A weighed strut rises through the mouth of a fixed plastic cap in a wind tunnel. If the two touch, the readings are false and nobody sees it. Design the electrical contact that reports the touch; the strut itself is earthed.

From the strut's axis: the strut is 40 mm in diameter and may lean 7 mm in normal use, which must not trigger a signal. The cap's mouth is 65 mm in diameter. Its flat top is rounded at the front to a radius of 39 mm, is 78 mm wide, and runs back to 113 mm aft. A single 3 mm wire comes up through a 6 mm hole, 52 mm aft of the axis, and must be joined to your part. Air passes over the top at 60 m/s. One is needed a year.

The contact has to be the first thing that the strut meets, from any side. That calls for a closed ring slightly smaller than the cap's mouth. A 64 mm bore overhangs the 65 mm mouth by 0.5 mm all round and leaves 12 mm to the strut, so the normal 7 mm lean keeps 5 mm in hand.

Outside, the ring is 78 mm in diameter and follows the cap's rounded front, so nothing juts into the air. The 7 mm band gives enough face for adhesive, and the plastic below insulates it.

A tab 12 mm wide runs aft to 58 mm. It covers the wire's hole with 3 mm to spare on each side and behind, and the wire is soldered to its underside, out of the wind.

I use 1 mm brass C260: it solders readily, does not rust at the contact, and lies almost flush. One flat piece is simply laser cut.

CAD program (CadQuery, mm):

```python
"""Front fouling ring."""

import cadquery as cq

STRUT_D = 40
STRUT_GAP, FRONT_RING_W = 12, 7  # the strut gives about 7 here under the full side force, and is centred with shims when it is fitted
FOULING_T = 1
CAP_WIRE_Y = 52
CAP_WIRE_WAY = 6

# the wire is soldered under this tab
tab = cq.Workplane("XY").box(
    2 * CAP_WIRE_WAY, CAP_WIRE_Y + CAP_WIRE_WAY, FOULING_T, centered=(True, False, False)
)

strip = (
    cq.Workplane("XY")
    .circle(STRUT_D / 2 + STRUT_GAP + FRONT_RING_W)
    .extrude(FOULING_T)
    .union(tab)
    .faces(">Z")
    .workplane(origin=(0, 0, 0))
    .hole(STRUT_D + 2 * STRUT_GAP)
)

result = strip
```
